The outer link of a clean-room robot arm turns on the elbow and carries the wrist, 280 mm away. Heights are from the top of the link below.

- Room: up to 77 mm, where the hands pass over.
- Elbow: a steel hub, 97.8 across, its rim's underside at 42 mm, with six M4 on an 82 mm circle. Torque up to 89 N m, tilt 32 N m. A 119 x 3 mm cover closes it, with four M3 on a 107 mm circle.
- Wrist: a crossed-roller bearing, 80 outside, from 48 to 61 mm. A 113 mm ring with eight M3 on a 100 mm circle clamps it.
- A 16 mm belt runs inside, from 17 to 33 mm. Its idler hangs on one M8 thread, 196 mm along and about 32 to one side.
- Three lines pass inside on the other side. A clamp with two M3 holds them under the top, 112 mm along, beside an M4 for the earth. A bracket with two M3, about 169 mm along, leads them down past the belt, and they lie coiled over the lid.
- A sheet guard parts that coil from the belt. It hangs on three M3, its top at 14.5 mm.
- Belt and lines must be reachable from below, through 3 mm lids.
- The axes must stay parallel. 100 a year.

Stiffness and parallel axes matter more than strength: 32 N m stresses the plain section by only about 4 MPa. The link is milled from one block of 6061-T6, 134 mm wide and 65 deep, and hollowed from below to 4 mm walls. Inner corners have a 10 mm radius, so a stout cutter reaches the bottom. Round the hub's well the hollow starts 64 mm from the elbow's axis, for the cover's recess ends at 59.8 mm: from 60 mm, only about 1 mm of metal would join the top to the well along the front of the recess. This leaves 4 mm, or 3 mm over the opening by which the lines leave the well.

From above, the hub's well and the bearing's seat are cut in one set-up, which keeps the axes parallel. The hub lies on an 8 mm ledge. Six M4 at about 2.8 kN hold 6 x 2,800 x 0.15 x 0.041 = 103 N m by friction. The bearing's seat is 12.8 mm deep, so the ring clamps the 13 mm bearing and not the link.

Thick pads stay under the top for the idler's M8 and the line clamps. A 3 mm rebate lets the lids lie flush.

The part in CadQuery (millimetres):

```python
"""Upper link. The elbow's axis is at x = y = 0 and the wrist lies on +x; z = 0 is the link's underside, 2 mm above the top of the link below."""

import math
import cadquery as cq


def ring(radius, count, start=0.0, x=0.0, y=0.0):
    """Points evenly spaced on a circle."""
    return [(x + radius * math.cos(a := math.radians(start + 360 * k / count)), y + radius * math.sin(a)) for k in range(count)]


def grid(dx, dy, x=0.0, y=0.0):
    """The corners of a rectangle; two points if one side is 0."""
    return list(dict.fromkeys((x + i * dx / 2, y + j * dy / 2) for i in (-1, 1) for j in (-1, 1)))


def polar(radius, angle):
    return ring(radius, 1, angle)[0]


LINK = 280
PITCH = {3: 0.5, 4: 0.7, 8: 1.25}  # ISO metric coarse
LEAD_IN = 0.5
NIP = 0.2
BELT_PITCH, BELT_BACK, BELT_CORD = 5, 1.5, 0.61  # AT5
LINK_EARTH = (112, 12)
TURNTABLE_TOP = 521
COVER_GAP = 0.6
LINK_GAP, LOWER_H, UPPER_H, ELBOW_R = 2, 75, 65, 67
LOWER_Z = TURNTABLE_TOP + LINK_GAP
UPPER_Z = LOWER_Z + LOWER_H + LINK_GAP
ELBOW_COVER_D = 119
COVER_T = 3
ELBOW_COVER_SCREWS = ring(53.5, 4)
WRIST_RING_D = 113
RING_SEAT = 6
BEARING_SCREWS = ring(50, 8, x=LINK)
WALL = 4
LID_T = 3
LID_RIM = 2
LID_SCREW_IN = 7.5
POCKET_R = 10
WALL_SCREWS = (0.22, 0.38, 0.81, 0.855)  # along the link: three pairs for the lid, one for the guard
ARM_BEARING = (50, 80, 13)
BEARING_STOP = 73
BOSS_DEPTH = RING_SEAT + ARM_BEARING[2] + 3
UPPER_TEETH = (33, 66)
UPPER_BELT_W = 16
UPPER_BELT = 825
UPPER_BELT_Z = 623
UPPER_EDGE = UPPER_BELT_Z - UPPER_BELT_W / 2
FLANGE_T = 1.5
ARM_CLAMP, ARM_CLAMP_SCREWS, ARM_CLAMP_X, CLAMP_PAD = (44, 14, 12), 37, 112, 10
COIL_CLAMP = (30, 9, 8)
COIL_FOOT_SCREWS = grid(9, 0, 14)
UPPER_RUN = (-18, 155, -18)
BELT_GUARD_DROP = FLANGE_T + 1
IDLER_THROW = 4
IDLER_THREAD = 17  # the tap's lead ends past the screw's tip, and the drill's point under the link's top
IDLER_X, IDLER_D = 200, 50
ELBOW_HUB = (98, 82, 8, 64, 640, -22)


def drill(points, z, d, depth):
    """Bores that start at height z and run up, or down if the depth is negative."""
    return cq.Workplane("XY", origin=(0, 0, z)).pushPoints(points).circle(d / 2).extrude(depth)


def tap(points, z, m, depth, under=3):
    """A blind thread, drilled so many pitches deeper."""
    core = round(m - PITCH[m] + 0.01, 1)
    return drill(points, z, m, depth).union(drill(points, z, core, depth + math.copysign(under * PITCH[m], depth)))


def seat(x, z, d, depth):
    """A bore down from height z with its lead-in."""
    lead_in = cq.Solid.makeCone(d / 2, d / 2 + LEAD_IN, LEAD_IN, pnt=cq.Vector(x, 0, z - LEAD_IN))
    return drill([(x, 0)], z, d, -depth).union(cq.Workplane(obj=lead_in))


def pitch_r(count):
    return count * BELT_PITCH / math.pi / 2


def belt_run(wheels):
    """The arcs (x, y, radius, from, sweep) of a belt's cord line round wheels (x, y, radius), anticlockwise; a negative radius presses on its back."""
    normals = []
    for (x0, y0, r0), (x1, y1, r1) in zip(wheels, wheels[1:] + wheels[:1]):
        normals.append(math.degrees(math.atan2(y1 - y0, x1 - x0) - math.acos((r0 - r1) / math.hypot(x1 - x0, y1 - y0))))
    return [(x, y, r, a, (b - a) % 360 - 360 * (r < 0)) for (x, y, r), a, b in zip(wheels, normals[-1:] + normals, normals)]


def on_arc(arc, part):
    x, y, r, start, sweep = arc
    return ring(r, 1, start + sweep * part, x, y)[0]


def arm_wheels(y):
    return [(0, 0, pitch_r(UPPER_TEETH[0])), (LINK, 0, pitch_r(UPPER_TEETH[1])), (IDLER_X, y, -(IDLER_D / 2 + BELT_BACK - BELT_CORD))]


def idler_y(length):
    """Where the idler stands when a belt of that length is tight."""
    near, far = 0, 50
    for _ in range(20):
        y = (near + far) / 2
        run = belt_run(arm_wheels(y))
        needed = sum(math.radians(a[4]) * a[2] + math.dist(on_arc(b, 0), on_arc(a, 1)) for a, b in zip(run, run[1:] + run[:1]))
        near, far = (y, far) if needed > length else (near, y)
    return round(y, 1)


UPPER_IDLER_Y = idler_y(UPPER_BELT)


def link_slab(z0, z1, inset=0.0):
    """A slab of the link's outline, from its first axis at the origin to its second on +x."""
    r = ELBOW_R - inset
    return cq.Workplane("XY", origin=(LINK / 2, 0, z0)).slot2D(LINK + 2 * r, 2 * r).extrude(z1 - z0)


def along_walls(*parts):
    """Screws in both straight walls of a link, at these parts of their length."""
    return [(LINK * f, s * (ELBOW_R - LID_SCREW_IN)) for f in parts for s in (-1, 1)]


lid_screws = [
    *(polar(ELBOW_R - LID_SCREW_IN, a) for a in (-120, 120)),
    *along_walls(*WALL_SCREWS[:3]),
    *(ring(ELBOW_R - LID_SCREW_IN, 1, a, LINK)[0] for a in (-25, 25)),
]
guard_screws = [*along_walls(WALL_SCREWS[3]), (LINK + ELBOW_R - LID_SCREW_IN, 0)]


def link_pocket(z0, z1, discs=(), pads=(), ledges=True):
    """The room in a link, less the lids' bosses, the guard's ledges, discs (x, radius) and pads (corner, far corner)."""
    sketch = cq.Sketch().push([(LINK / 2, 0)]).slot(LINK, 2 * (ELBOW_R - WALL))
    sketch.push(lid_screws + guard_screws * ledges).circle(4.5, mode="s")
    for x, r in discs:
        sketch.push([(x, 0)]).circle(r, mode="s")
    for (x0, y0), (x1, y1) in pads:
        sketch.push([((x0 + x1) / 2, (y0 + y1) / 2)]).rect(abs(x1 - x0), abs(y1 - y0), mode="s")
    faces = sketch.reset().clean().faces().vals()
    core = max(faces, key=lambda f: f.Area()).outerWire().offset2D(-POCKET_R)[0]
    outline = core.offset2D(POCKET_R)[0]
    return cq.Workplane("XY").add(outline).toPending().extrude(z1 - z0).translate((0, 0, z0))


height = UPPER_H
idler = (IDLER_X, UPPER_IDLER_Y)
hub_d, hub_screws_d, ledge_t, ledge_bore, hub_z, cable_way = ELBOW_HUB
clamp_y, down_x, down_y = UPPER_RUN
hub_screws = ring(hub_screws_d / 2, 6, cable_way + 30)
ledge, pad, guard = hub_z - UPPER_Z, height - BOSS_DEPTH, UPPER_EDGE - BELT_GUARD_DROP - UPPER_Z
axis, far = [(0, 0)], [(LINK, 0)]
well, boss = (0, hub_d / 2 + 15), (LINK, WRIST_RING_D / 2 + 2)  # the well's wall reaches 4 past the cover's recess, and joins the top there
pads = [
    ((idler[0] - 24, idler[1] - 18), (LINK, ELBOW_R)),
    ((down_x + 4, down_y - COIL_CLAMP[0] / 2), (LINK, idler[1])),
]  # over the idler and the coil's bracket
clamp_pad = (ARM_CLAMP_X - ARM_CLAMP[2] / 2, LINK_EARTH[1] + 7), (ARM_CLAMP_X + ARM_CLAMP[2] / 2, -ELBOW_R)

# the cables leave the well here
way = (
    cq.Workplane("XY")
    .box(40, 32, height - 6 - LID_T, centered=(True, True, False))
    .edges("|Z")
    .fillet(POCKET_R)
    .translate((hub_d / 2 + 7, 0, LID_T))
    .rotate((0, 0, 0), (0, 0, 1), cable_way)
)

part = link_slab(0, height).faces(">Z").edges().chamfer(LEAD_IN)

# underside
part = (
    part.cut(link_slab(0, LID_T, LID_RIM))
    .cut(link_pocket(LID_T, guard, ledges=False))
    .cut(link_pocket(guard, ledge - ledge_t))
    .cut(link_pocket(ledge - ledge_t, pad, [well]))
    .cut(link_pocket(pad, height - CLAMP_PAD, [well, boss], pads))
    .cut(link_pocket(height - CLAMP_PAD, height - WALL, [well, boss], [*pads, clamp_pad]))
    .cut(way)
    .cut(tap(lid_screws, LID_T, 3, 7))
    .cut(tap(guard_screws, guard, 3, 7))
    .cut(tap([(idler[0] - IDLER_THROW, idler[1])], pad, 8, IDLER_THREAD, under=2))
    .cut(tap([(down_x + x, down_y) for x, _ in COIL_FOOT_SCREWS], pad, 3, 7))
    .cut(tap(grid(0, ARM_CLAMP_SCREWS, ARM_CLAMP_X, clamp_y), height - CLAMP_PAD, 3, 7))
    .cut(tap([LINK_EARTH], height - CLAMP_PAD, 4, 6))
)

# first axis
part = (
    part.cut(drill(axis, height, ELBOW_COVER_D + COVER_GAP, -COVER_T))
    .cut(seat(0, height - COVER_T, hub_d, height - COVER_T - ledge))
    .cut(drill(axis, ledge, ledge_bore, -ledge_t))
    .cut(tap(ELBOW_COVER_SCREWS, height - COVER_T, 3, -7))
    .cut(drill(hub_screws, ledge, 4, -ledge_t))
)

# second axis
part = (
    part.cut(drill(far, height, WRIST_RING_D + COVER_GAP, -(RING_SEAT + NIP)))
    .cut(seat(LINK, height - RING_SEAT - NIP, ARM_BEARING[1], ARM_BEARING[2] - NIP))
    .cut(drill(far, height, BEARING_STOP, -BOSS_DEPTH))
    .cut(tap(BEARING_SCREWS, height - RING_SEAT - NIP, 3, -8))
)

result = part
```
